Please design the floor sieve for a disposable laboratory cup. Cells pass down through it, and clumps larger than 70 µm stay on top.

All diameters are about the cup's axis, as they stand in the frame's mould. The frame leaves a round opening of 21.2 mm and grips the sieve's edge from above and below. Polypropylene at up to 240 °C flows round that edge. Nothing centres the sieve exactly: it can slide sideways until it meets steel at 25.7 mm diameter. Even then, at least 0.5 mm of its edge must be held all round, and the melt must be able to reach round the rim.

Users may push soft tissue through with 2 N. The floor also meets water, buffers and a little ethanol at 4 to 40 °C, and one dose of sterilising radiation. Yearly need: 2,000,000.

The sideways play decides the diameter. A 24.2 mm disc can slide 0.75 mm before it meets the steel, and 12.1 − 0.75 − 10.6 leaves about 0.7 mm held on the short side. A 23 mm disc could slide 1.35 mm and uncover part of the opening. One that filled the 25.7 mm space would leave the melt no way round its rim.

The cloth is woven PA66 monofilament, 0.1 mm thick, with 70 µm openings. It wets with water and stands the melt's heat. A plain round blank needs no turning to an angle when it is loaded, and a steel-rule die cuts it from strip in one stroke.

Under 2 N the load at the opening's edge is 2 / (π × 21.2) = 0.03 N/mm downward. The cloth's tension is several times that, since it sags little, so the grip needs a pull test.

The model, in OpenSCAD:

```openscad
// Floor mesh, on the cup's axis. z = 0 is the underside of the cup's foot.

$fn = 96;

floor_z = 2.5;
mesh_t = 0.1;
disc_d = 24.2;  // nearly fills the mould's 25.7 mm space, so that it can't lie far off centre

translate([0, 0, floor_z])
    cylinder(d = disc_d, h = mesh_t);
```
